Insulating core of a charging head, 58 V and 25 A, 300 a year. Origin: centre of the front face; y to the rear.

- It swings ±2° in a frame whose bore is 60 wide, from z -24.95 to 25.65 and from y 2 to 38. Two 4 mm pins at y 7 reach in to z ±19.9, with 9 x 0.8 washers.
- Two 3 mm blades at z ±15.5 have shoulders 40 wide, from y 0 to 11, and must stop after moving 4 mm back. Springs, 12.5 across, push them from a cap at y 40.
- Two signal springs, 3.2 across, at x ±9, z 19.95, end at y 16; their wires go on to the rear. Their holder needs a front recess of 26.4 x 7.4, 3.5 deep, centred at z 19.5.
- Screws: front M2.5 at (±25, ±13), 9 deep; rear M4 at (±21, ±12), 9 deep.
- Centring springs, 4.8 across, press both flanks at y 32, seated 16.9 from the centre.
- A stalled vehicle pushes the blades with 300 N in all.

The block insulates, guides and takes the push, so it is milled from four sides in flame-retardant PA6-GF30, with the pockets in its flanks drilled. It measures 57.8 x 49 x 40.

The width sets the swing: 1.1 mm of play at each flank, 31 mm behind the pins, stops it at 2°.

Slots of 42.4 x 3.4 take the blades' shoulders. They are 15 mm deep, so the floor stops an 11 mm shoulder after 4 mm. Bores of 13.5 mm come from the rear for the springs. The signal springs' bores, 3.4 mm, pass them with 1.6 mm of wall and the upper blade's slot with 1 mm, and 2.2 mm holes lead the wires out.

The pins run in 4.1 mm holes. Each bears on about 4.2 mm of length: 150 N / (4 × 4.2) = 9 MPa. The washers sit in recesses 0.4 mm deep, which leaves 0.8 mm of end play for swelling and scatter.

Centring pockets are 7 mm wide and 12 deep, so their springs can tilt as the block turns.

CAD program (OpenSCAD, mm):

```openscad
// Buffer block.

$fn = 96;
eps = 0.01;

PIN_D = 4;
BLOCK_L = 40;
CARRIER_BORE_W = 60;
PIVOT_Y = 7;
PIVOT_PLAY = 0.1;
PIVOT_DEPTH = 5.5;
THRUST_D = 9;
THRUST_SEAT = [THRUST_D + 0.2, 0.4];
BLOCK_W = CARRIER_BORE_W - 2.2;  // its flanks meet the carrier at the ends of the swing
BLOCK_H = 49;
BLOCK_R = 5.5;
YAW_SPRING_Y = 32;
YAW_POCKET = [7, 12];
COLLAR_H = 38;
COLLAR_SCREWS = [for (x = [-25, 25], z = [-13, 13]) [x, z]];
CONTACT_ZS = [15.5, -15.5];
CONTACT_SLOT = [37, 3.4];
CONTACT_STROKE = 4;
SHOULDER_W = 40;
SHOULDER_L = 11;
SPRING_BORE = 13.5;
SPRING_BORE_L = BLOCK_L - SHOULDER_L + 0.5;
BLOCK_THREAD = 12;
COLLAR_THREAD = 11;
CAP_SCREWS = [[-21, 12], [21, -12]];
HOOD_SCREWS = [[-21, -12], [21, 12]];
PILOT_XS = [-9, 9];
PILOT_T = 1.5;
HOLDER_W = 26;
HOLDER_H = 4;
PILOT_PLAY = 0.2;
HOLDER_SUNK = 3.5;
HOLDER_HEEL = 1.5;
PILOT_BORE = [3.4, 16];
PILOT_WIRE_WAY = 2.2;
PILOT_Z = COLLAR_H / 2 + PILOT_PLAY + PILOT_T / 2;

SHOULDER_SLOT = [SHOULDER_W + CONTACT_SLOT[1] - 1, CONTACT_SLOT[1]];
HOLDER_Z = (COLLAR_H + HOLDER_H) / 2;
HOLDER_R = 1.6;
HOLDER_SEAT_Z = HOLDER_Z - HOLDER_HEEL;
HOLDER_SEAT = [HOLDER_W + 2 * PILOT_PLAY, HOLDER_H + 2 * HOLDER_HEEL + 2 * PILOT_PLAY];
WIRE_WAYS = [for (x = PILOT_XS) [x, PILOT_Z]];
SPRING_BORES = [for (z = CONTACT_ZS) [0, z]];

module rounded_rect(size, r) {
    offset(r = r)
        square([size[0] - 2 * r, size[1] - 2 * r], center = true);
}

module slot(size) {
    hull()
        for (s = [-1, 1])
            translate([s * (size[0] - size[1]) / 2, 0])
                circle(d = size[1]);
}

module circles(spots, d) {
    for (p = spots)
        translate(p)
            circle(d = d);
}

// Cuts drawn in x and z, sunk from the front face.
module front_cut(depth) {
    translate([0, depth, 0])
        rotate([90, 0, 0])
            linear_extrude(height = depth + eps)
                children();
}

// Cuts drawn in x and z, sunk from the rear face.
module rear_cut(depth) {
    translate([0, BLOCK_L + eps, 0])
        rotate([90, 0, 0])
            linear_extrude(height = depth + eps)
                children();
}

// Round hole down from the top face.
module top_hole(d, depth) {
    translate([0, PIVOT_Y, BLOCK_H / 2 - depth])
        cylinder(d = d, h = depth + eps);
}

difference() {
    translate([0, BLOCK_L, 0])
        rotate([90, 0, 0])
            linear_extrude(height = BLOCK_L)
                rounded_rect([BLOCK_W, BLOCK_H], BLOCK_R);

    // the floors of slots and seat stop contacts and pilots
    front_cut(SHOULDER_L + CONTACT_STROKE)
        for (z = CONTACT_ZS)
            translate([0, z])
                slot(SHOULDER_SLOT);
    front_cut(HOLDER_SUNK)
        translate([0, HOLDER_SEAT_Z])
            rounded_rect(HOLDER_SEAT, HOLDER_R);

    front_cut(PILOT_BORE[1]) circles(WIRE_WAYS, PILOT_BORE[0]);
    rear_cut(BLOCK_L + eps) circles(WIRE_WAYS, PILOT_WIRE_WAY);
    rear_cut(SPRING_BORE_L) circles(SPRING_BORES, SPRING_BORE);
    rear_cut(BLOCK_THREAD) circles(concat(CAP_SCREWS, HOOD_SCREWS), 4);
    front_cut(COLLAR_THREAD) circles(COLLAR_SCREWS, 2.5);

    for (m = [0, 1]) {
        mirror([0, 0, m]) {
            top_hole(PIN_D + PIVOT_PLAY, PIVOT_DEPTH);
            top_hole(THRUST_SEAT[0], THRUST_SEAT[1]);
        }
        mirror([m, 0, 0])
            translate([BLOCK_W / 2 - YAW_POCKET[1], YAW_SPRING_Y, 0])
                rotate([0, 90, 0])
                    cylinder(d = YAW_POCKET[0], h = YAW_POCKET[1] + eps);
    }
}
```
